This deck closes the top of a spraying drone's centre frame; 100 are needed a year, for rain and chemicals. Measured from its centre (x across, y along), two tanks at y = ±200, 240 x 164 mm below (its corners cut by 36 across and 30 along) and 280 x 172 above, rest on it by that step, and each is held from below by M4 screws at ±127.5, ±45 from its axis, which shrinkage shifts by up to 1.5 mm along their diagonals. Four arms on the 45° lines each load it in its plane with 3.4 kN, through 5 mm dowels at 240 and 278, M4 bolts at 243 and 278 (±28.5 beside) and one at 256. Wall tabs of 30 x 2 stand at (±187, ±80). M3 screws pass at (±156; 0, ±85), (0, ±78; ±102), (0, ±76) and (±52, ±314), M4 at (±42, ±295). A 190 x 130 circuit board must lift out at the centre.

The plate is flat and full of holes, so I cut it by laser from 2 mm 6061-T6. Once drilled, it is anodised against rain and chemicals. Its outline, 459 x 639 mm, reaches out at the four arms.

The tank windows leave at least 2 mm round the lower body, and the step overlaps the plate by 18 mm left and right. The tank screws get slots of 4.5 x 7.5 mm along the diagonals. They let a screw move 1.75 mm each way for shrinkage, while their flanks still centre the tank. This leaves only 1.8 mm of web to the window.

The dowel holes are drilled 5.1 mm in a jig, so that both dowels of an arm go in. With 1.5 mm of straight dowel in the plate, 3.4 kN on two gives about 230 MPa in bearing. The alloy yields there at about 385; one dowel alone would see about 450 and settle until the other bears.

The hatch is 200 x 136 mm, 5 and 3 mm clear of the board on each side.

The model, in CadQuery:

```python
"""Top plate. The slots for a tank's screws point to its axis, so that a tank which has shrunk more or less still sits centred."""

import math
import cadquery as cq

ROOT_ANGLES = (45, 135, 225, 315)
CLEAR = {3: 3.4, 4: 4.5, 5: 5.5}
PLATE_T = 2
PLATE_EDGE = [(192, 138, 10), (231, 177, 4), (177, 231, 4), (157, 231, 6), (78, 319.5, 8)]  # one quarter
HATCH = (200, 136)                          # the power board lifts out through it
BRIDGE_SPOTS = [(0, 76), (0, -76)]
COVER_SPOTS = [(sx * 156, y) for sx in (1, -1) for y in (-85, 0, 85)] + [(x, sy * 102) for sy in (1, -1) for x in (-78, 0, 78)]
WALL_X = 187
WALL_TAB = 30
WALL_TAB_Y = 80
NOSE_Y = 320
NOSE_T = 10
NOSE_SCREW_X = 52
CLAMP_BOLT_X, CLAMP_BOLT_Y = (243, 278), 28.5
DOWEL_D = 5
DOWEL_X = (240, 278)
DOWEL_HOLE = DOWEL_D + 0.1                  # in the plates: both dowels of a clamp go in, and both bear before the bolts do
ROOT_SCREW_X = 256                          # pins the tube and holds the fairing; the four corner bolts clamp
TANK_Y = 200
TANK_LOW = (120, 82, 36, 30)                # half width, half depth, corner cut across and along
TANK_SCREW_X, TANK_SCREW_Y = 127.5, 45
TANK_SLOT_L = 7.5                           # in the top plate, for the scatter of the moulding's shrinkage
SCOUT_Y = 295
SCOUT_SCREW_X = 42


def turn(x, y, angle):
    a = math.radians(angle)
    return x * math.cos(a) - y * math.sin(a), x * math.sin(a) + y * math.cos(a)


def four(x, y):
    return [(x, y), (-x, y), (-x, -y), (x, -y)]


def mirrored(half):
    """An outline that is symmetric about its first axis, from the corners above it."""
    return [*half, *[(x, -y, *r) for x, y, *r in reversed(half) if y]]


def quartered(quarter):
    """An outline that is symmetric about both axes, from the corners of one quarter."""
    return mirrored([*quarter, *[(-x, y, *r) for x, y, *r in reversed(quarter) if x]])


def octagon(half_x, half_y, cut_x, cut_y, *radius):
    return quartered([(half_x, half_y - cut_y, *radius), (half_x - cut_x, half_y, *radius)])


def outline(corners):
    """A solid as thick as the plate; a corner with a third number is rounded by it."""
    body = cq.Workplane("XY").polyline([c[:2] for c in corners]).close().extrude(PLATE_T)
    for x, y, *radius in corners:
        if radius:
            body = body.edges(cq.selectors.NearestToPointSelector((x, y, PLATE_T / 2))).fillet(radius[0])
    return body


CORNER_BOLT_SPOTS = [turn(x, sy * CLAMP_BOLT_Y, a) for a in ROOT_ANGLES for x in CLAMP_BOLT_X for sy in (1, -1)]
ROOT_SCREW_SPOTS = [turn(ROOT_SCREW_X, 0, a) for a in ROOT_ANGLES]
DOWEL_SPOTS = [turn(x, 0, a) for a in ROOT_ANGLES for x in DOWEL_X]
SPACER_SPOTS = COVER_SPOTS + BRIDGE_SPOTS
NOSE_SPOTS = four(NOSE_SCREW_X, NOSE_Y - NOSE_T / 2 - 1)
SCOUT_SPOTS = four(SCOUT_SCREW_X, SCOUT_Y)
TOP_HOLES = {CLEAR[4]: CORNER_BOLT_SPOTS + ROOT_SCREW_SPOTS + SCOUT_SPOTS, CLEAR[3]: SPACER_SPOTS + NOSE_SPOTS}

window = outline(octagon(TANK_LOW[0] + 2, TANK_LOW[1] + 2, *TANK_LOW[2:], 8))
hatch = cq.Workplane("XY").box(*HATCH, 2 * PLATE_T).edges("|Z").fillet(8)

plate = outline(quartered(PLATE_EDGE)).cut(hatch)
for end in (-1, 1):
    plate = plate.cut(window.translate((0, end * TANK_Y, 0)))

plate = (
    plate.faces(">Z").workplane(origin=(0, 0, 0))
    .pushPoints(four(WALL_X, WALL_TAB_Y))
    .slot2D(WALL_TAB + PLATE_T + 0.4, PLATE_T + 0.2, 90)
    .cutBlind(-PLATE_T)
    .pushPoints(DOWEL_SPOTS)
    .hole(DOWEL_HOLE)
)
for d, spots in TOP_HOLES.items():
    plate = plate.pushPoints(spots).hole(d)

for x, y in four(TANK_SCREW_X, TANK_SCREW_Y):
    plate = (
        plate.pushPoints([(x, y - TANK_Y), (x, y + TANK_Y)])
        .slot2D(TANK_SLOT_L, CLEAR[4], math.degrees(math.atan2(y, x)))
        .cutBlind(-PLATE_T)
    )

result = plate
```
